- Fixed contact on the raised key of a host plug; the host's spring slides along its top.
- Datum: plug's stop face y = 0, rearward positive; board top z = 0.
- Touching face: z = 3.165, flat back from y = -3.26 and about 0.4 wide behind y = -3.0. Neighbours at 0.8 pitch.
- Housing, entered from behind: groove 0.44 wide from y = 2.3 forward, narrowing to 0.24 and ending at y = -3.8. From there a tunnel 0.24 x 0.21, centred on z = 2.83, runs on under a lip to y = -4.7.
- Solder pad: y = 4.2 to 5.1.
- The host's spring drags it either way with about 0.9 N and must not catch its front end.
- It has to stay put before soldering.
- 120,000 a year.

The host's contact supplies the spring, so this one only needs to be a good conductor that forms easily: copper strip, 0.2 thick, stamped and formed on a reel, then plated.

The front end dips 0.23 and runs 0.25 under the housing's lip, so the host's spring rides from plastic onto metal without meeting an edge. The nose is 0.2 wide to suit the tunnel; the touching face is 0.4.

A shoulder 0.55 wide stops against the housing at y = 2.3 and takes forward drag. Rearward drag is held by two spurs, 0.52 across, which bite 0.04 into each side of the groove. They slope forwards, so the blade pushes in easily and resists backing out. The shoulders still leave 0.25 between neighbours.

Behind the housing a 0.3 wide tail drops almost 3 mm to a flat foot on the pad. A 0.3 neck lies between spurs and touching face.

CAD program (CadQuery, mm):

```python
"""Key blade."""

import cadquery as cq

BLADE_T = 0.2
BLADE_R = 0.3
PLAY = 0.1
CARD_Z = 3.05  # here it only sets how high the outline's prism and the closing loop reach
SOCKET_H = 2 * CARD_Z
BAR_D = 2.3
TONGUE_Z = 1.55
UNDER_BAR_D = 1.5
TONGUE_T = 1.23
KEY_H = 1
WIDE_PITCH, SHORT_L = 1.27, 3.8
FINE = (0.4, 0.3, 0.55, 0.2)  # widths of paddle, neck, shoulder and nose
NECK_L = 1
FLARE_L = 0.5
SHOULDER_L = 0.45
DIP, DIP_L, NOSE_L = 0.23, 0.35, 0.25  # a blade's nose dips and slides under a lip of the tongue
GROOVE_PLAY, SPUR_BITE, SPUR_L = 0.02, 0.04, 0.45  # two spurs hold it in the bar
TOP_TAIL = (3.85, 4.2, 5.1)  # knee, heel, toe
TOP_BLADE_Z = TONGUE_Z + (TONGUE_T - BLADE_T) / 2


def symmetric(half):
    """A closed outline from its right half."""
    return [*half, *[(-x, y) for x, y in reversed(half)]]


def tail(z, thickness, knee, heel, toe):
    """Middle line, in y and z, of a strip that drops from a height to its solder foot."""
    return [(knee, z), (heel, thickness / 2), (toe, thickness / 2)]


def formed_strip(half, path, thickness, radius):
    """A contact from half its outline, in x and y, and its middle line, in y and z."""
    # The middle line runs on past both ends and closes in a loop high above the outline's prism
    (start, start_z), *bends, (stop, stop_z) = path
    start, stop, top = start - 1, stop + 1, 2 * SOCKET_H
    loop = [(start, start_z), *bends, (stop, stop_z), (stop, top), (start, top)]
    middle = cq.Wire.makePolygon([cq.Vector(0, y, z) for y, z in loop], close=True).fillet(radius)
    sides = [*middle.offset2D(thickness / 2), *middle.offset2D(-thickness / 2)]

    band = cq.Workplane("YZ").newObject(sides).toPending().extrude(WIDE_PITCH, both=True)
    outline = cq.Workplane("XY").polyline(symmetric(half)).close().extrude(SOCKET_H, both=True)
    return band.intersect(outline)


def blade_shape(length, widths, z, rear, foot):
    """Half a blade's outline from its toe to its nose, and its middle line: nose, dip, paddle and tail."""
    paddle, neck, shoulder, nose = (width / 2 for width in widths)
    spur, dip, end = UNDER_BAR_D - SPUR_L, PLAY - length, -length - NOSE_L
    half = [(neck, foot[-1]), (neck, rear + SHOULDER_L), (shoulder, rear + SHOULDER_L), (shoulder, rear), (paddle, rear), (paddle, spur),
            (paddle + GROOVE_PLAY + SPUR_BITE, spur), (paddle, spur - SPUR_L), (neck, spur - SPUR_L), (neck, -NECK_L),
            (paddle, -NECK_L - FLARE_L), (paddle, dip + 2 * DIP_L), (nose, dip + DIP_L), (nose, end)]
    return half, [(end, z - DIP), (dip, z - DIP), (dip + DIP_L, z), *tail(z, BLADE_T, *foot)]


half, path = blade_shape(SHORT_L, FINE, TOP_BLADE_Z + KEY_H, BAR_D, TOP_TAIL)

result = formed_strip(half, path, BLADE_T, BLADE_R)
```
